Job: hold the inboard end of a motor controller down on a round drone arm. The outboard end has its own screws.

Measure heights from the tube's axis and lengths from the housing's inboard end. The tube is 40 mm in diameter. The housing above it is 100 mm long and 45 mm wide, with its underside at height 22.5. Each side has M3 threads at height 27.5, at lengths 14 and 67. Grooves in the sides start at height 34.5 and should stay uncovered.

A rubber ring round the tube, from length 9 to 37, has to be pressed to 2.5 mm thick.

The load is only the controller's own weight, shaken at about 46 Hz. It hangs in spray all day. 800 a year, and it must come off for repairs.

The tube's radius plus 2.5 mm of rubber is 22.5 mm, exactly half the housing's width. So one U with a 22.5 mm inside radius presses the ring and runs straight up both sides of the housing, with no second bend.

I cut it by laser from 1.5 mm 5052 aluminium, which rolls without cracking and resists water, then roll it to shape.

The band is 28 mm wide, to cover the whole ring. The outer threads lie 30 mm past its edge, so each leg has a 10 mm high tail that reaches them. The screws are then 53 mm apart and keep the strap from twisting. The holes are 3.4 mm for M3. The legs end at height 33, below the grooves, and the free corners are rounded to 3 mm.

CAD program (FreeCAD, mm):

```python
"""Controller strap. x runs outboard from the rotor's axis, so the housing's inboard end is at x = -147; z runs up from the tube's axis."""

import FreeCAD as App
import Part
from FreeCAD import Vector

CLEAR = {2.5: 2.9, 3: 3.4, 4: 4.5}  # clearance holes
ESC_W = 45
STRAP_X, STRAP_W, STRAP_T, STRAP_TOP, STRAP_TAIL = -124, 28, 1.5, 33, (-74, 23)
STRAP_SCREW_XS = (-133, -80)
STRAP_SCREW_Z = 27.5
Y = Vector(0, 1, 0)


def holes(shape, spots, way, d, depth):
    return shape.cut([Part.makeCylinder(d / 2, depth, Vector(*spot), way) for spot in spots])


def outline(y, *corners):
    """A face at y through corners (x, z)."""
    points = [Vector(x, y, z) for x, z in corners]
    return Part.Face(Part.makePolygon(points + points[:1]))


r, a, b = ESC_W / 2, STRAP_X - STRAP_W / 2, STRAP_X + STRAP_W / 2
ro = r + STRAP_T

# half ring under the tube
half_ring = Part.Wire([
    Part.Arc(Vector(a, -ro, 0), Vector(a, 0, -ro), Vector(a, ro, 0)).toShape(),
    Part.LineSegment(Vector(a, ro, 0), Vector(a, r, 0)).toShape(),
    Part.Arc(Vector(a, r, 0), Vector(a, 0, -r), Vector(a, -r, 0)).toShape(),
    Part.LineSegment(Vector(a, -r, 0), Vector(a, -ro, 0)).toShape(),
])
part = Part.Face(half_ring).extrude(Vector(STRAP_W, 0, 0))

# legs, with every corner above the ring rounded
legs = []
for start in (-ro, r):
    face = outline(start, (a, 0), (b, 0), (b, STRAP_TAIL[1]), STRAP_TAIL, (STRAP_TAIL[0], STRAP_TOP), (a, STRAP_TOP))
    leg = face.extrude(Y * STRAP_T)
    corners = [e for e in leg.Edges if e.BoundBox.YLength > STRAP_T / 2 and e.CenterOfMass.z > 1]
    legs.append(leg.makeFillet(3, corners))

part = part.multiFuse(legs).removeSplitter()
part = holes(part, [(x, -ESC_W, STRAP_SCREW_Z) for x in STRAP_SCREW_XS], Y, CLEAR[3], 2 * ESC_W)

result = part
Part.show(result)
```
